A countersunk M4 screw (ISO 10642, head 8.96 mm across) in the end of a drive shaft has to hold a toothed aluminium disc on its square. This part spreads the screw's force.

Take the disc's hub face as zero. The square hole in it is 7.03 mm across with 1.1 mm corner radii. The shaft ends 0.2 mm below, with a conical mouth 5.9 mm wide. Everything turns inside an 11.5 mm hole in a fixed side plate, and a cover closes part of that hole 1.8 mm above zero. The screw pulls with about 1,900 N.

The place is outside the seals, in water and grit. 160 a year.

The square's rounded corners lie on a 9.0 mm circle, so the washer must be clearly larger, yet turn freely in an 11.5 mm hole. At 11 mm it covers the corners by 1 mm and clears the plate by 0.25 mm all round. About 47 mm² rests on the hub, so 1,900 N presses with 41 MPa, which the aluminium bears.

It is 1.5 mm thick and stays 0.3 mm under the cover, with the screw head flush. The head's cone is deeper than that, so the bore is opened to 6.6 mm. The cone passes through into the shaft's own mouth and bears only on the upper part of the washer.

The washer sits in water, so it is stainless 303, turned and parted off from bar.

The model, in CadQuery:

```python
"""End washer. A countersunk screw draws it onto the hub of a drive disc."""

import cadquery as cq

WASHER_D, WASHER_T, WASHER_BORE = 11, 1.5, 6.6
SUNK_HEAD = {2: 4.48, 3: 6.72, 4: 8.96, 5: 11.2}

washer = (
    cq.Workplane("XY")
    .circle(WASHER_D / 2)
    .extrude(WASHER_T)
    .faces(">Z")
    .workplane()
    .cskHole(WASHER_BORE, SUNK_HEAD[4], 90)
)

result = washer
```
